A pressure vessel for oxidation tests has a hollow stem. At the stem's upper end this part branches the gas passage to a filling valve and a pressure transducer.

Datum: the part's lower face, on the stem's axis.

- The stem, 14 outside with a 6.4 bore, enters 10 deep from below and is joined for good.
- The transducer screws in from above: G1/4, 12 long, with a 22 mm shoulder that seats on a 14 × 2 O-ring.
- The valve screws in from the side, 21 above the datum. Its R1/4 taper is tight 9.7 deep.
- The vessel's closure ring, with a 40 bore, must slip over the part before valve and transducer are fitted.
- Contents: oxygen, steam and acid oil vapour, 3,450 kPa at up to 150 °C.
- 80 a year.

The closure ring limits the diameter to less than 40. I turn the part from 32 mm bar in 316, which resists the acid vapour and welds to the stem. It passes the ring with 4 to spare all round.

The length of 48 comes from stacking the three connections. The stem's socket ends at 10, the side thread spans 14.4 to 27.6, and the upper port's drilling begins at 31. That leaves walls of 4.4 and 3.4 between them.

The upper port has a recess 18 wide and 1.5 deep, which squeezes the 2 mm O-ring by a quarter as the shoulder comes down.

At the side a flat is milled 14 from the axis, so the drill starts square. The thread there is 11 deep, so the taper jams at 9.7 before it reaches the end. As drawn, this hole is drilled 11.8, which suits G1/4 but is too wide for Rp1/4, whose core may measure 11.55 at most. The drill here must change to 11.5. A 4 mm chamfer below guides the ring when it is lifted off.

The model, in CadQuery:

```python
"""Valve tee. G1/4 on top for the transducer, with an O-ring; Rp1/4 at the side for the needle valve, whose taper thread is sealed with PTFE tape.
Both threads have the same nominal diameter. z is measured from the vessel's foot: the tee's lower face, the datum, lies at z = 512."""

import math
import cadquery as cq

G14 = 13.157
G14_DRILL = 11.8
STEM_D, STEM_BORE, STEM_SOCKET = 14, 6.4, 10
TEE_D = 32
TEE_FROM = 512
TEE_TO = 560
TEE_PORT_U = 533
TEE_FLAT = 14
TEE_FLAT_W = 16
PORT_DEPTH = 11
PORT_THREAD_L, PORT_DRILL_L, SIDE_DRILL_L = 14, 17, 13.5  # thread and drilling of the upper port, G1/4; drilling of the side port, Rp1/4
PORT_SEAT_D, PORT_SEAT_DEPTH = 18, 1.5  # O-ring 14 x 2
STEM_TO = TEE_FROM + STEM_SOCKET


def turned(*outline):
    """Revolves a closed outline of (diameter, z) about z."""
    return (
        cq.Workplane("XZ")
        .polyline([(d / 2, z) for d, z in outline])
        .close()
        .revolve(360, (0, 0), (0, 1))
    )


def port(top, way):
    """Outline for turned(): a G1/4 port with the seat for its O-ring, down to a passage of diameter `way`."""
    seat, thread, drill = top - PORT_SEAT_DEPTH, top - PORT_THREAD_L, top - PORT_DRILL_L
    return [(PORT_SEAT_D, top), (PORT_SEAT_D, seat), (G14, seat), (G14, thread), (G14_DRILL, thread), (G14_DRILL, drill), (way, drill)]


socket = STEM_D + 0.1
tee = turned(
    # socket's mouth, chamfered 0.5
    (socket, TEE_FROM + 0.5),
    (socket + 2 * 0.5, TEE_FROM),
    # lower edge, chamfered 4
    (TEE_D - 2 * 4, TEE_FROM),
    (TEE_D, TEE_FROM + 4),
    # upper edge, chamfered 1
    (TEE_D, TEE_TO - 1),
    (TEE_D - 2 * 1, TEE_TO),
    *port(TEE_TO, STEM_BORE),
    (STEM_BORE, STEM_TO),
    (socket, STEM_TO),
)

# flat for the needle valve
flat = (
    cq.Workplane("YZ", origin=(TEE_FLAT, 0, TEE_PORT_U))
    .rect(TEE_D, TEE_FLAT_W)
    .extrude(TEE_D)
)

# side port: thread, then a blind hole that ends in the drill's point
point = G14_DRILL / 2 / math.tan(math.radians(59))
side_port = (
    cq.Workplane("XZ", origin=(TEE_FLAT, 0, TEE_PORT_U))
    .polyline([
        (0, 0),
        (0, G14 / 2),
        (-PORT_DEPTH, G14 / 2),
        (-PORT_DEPTH, G14_DRILL / 2),
        (-SIDE_DRILL_L, G14_DRILL / 2),
        (-SIDE_DRILL_L - point, 0),
    ])
    .close()
    .revolve(360, (0, 0), (1, 0))
)

result = tee.cut(flat).cut(side_port)
```
